A telescopic boom slides on round plastic pads fixed to its inner tube, and each pad needs packing to suit the tubes of that machine. Nominally there are 5 mm between the inner tube's face and the outer tube; the pad takes 3.2 mm, and 0.3 mm should remain as play. Stock tubes vary by more than that. The pad is 60 mm across, with a 16 mm peg that sits in the inner tube. A pair at the tail can press with about 22 kN, mostly on one pad. With eight to a machine, 320 are needed a year; the boom works in the wet.

The play is smaller than the tubes' tolerance, so thickness has to be chosen at assembly. A flat ring under the pad does that without machining either tube.

The nominal ring is 5 − 3.2 − 0.3 = 1.5 mm thick. Others from 0.5 to 3 mm are cut from the same outline, and the fitter picks what each place needs.

It is 60 mm across, like the pad, so the plastic is supported to its edge. The 17.5 mm hole passes the peg with room to spare, and the peg keeps the ring in place. If one pad takes all 22 kN, the pressure is 22,000 / 2,587 mm² = 8.5 MPa, which is little for steel.

DC01 sheet comes in close thicknesses. The rings are laser-cut, tumbled so that no burr holds the pad off, and zinc plated against rust.

CAD program (OpenSCAD, mm):

```openscad
// Pad shim.

$fn = 96;

pad_d = 60;
pad_peg_d = 16;
pad_shim_t = 1.5;  // as drawn; picked from 0.5 to 3 for each pair of tubes, to leave 0.3 of play a side
clear = 1.5;       // added to the peg's diameter
eps = 0.01;

outside = pad_d;
inside = pad_peg_d + clear;
t = pad_shim_t;

difference() {
    cylinder(d = outside, h = t);
    translate([0, 0, -eps])
        cylinder(d = inside, h = t + 2 * eps);
}
```
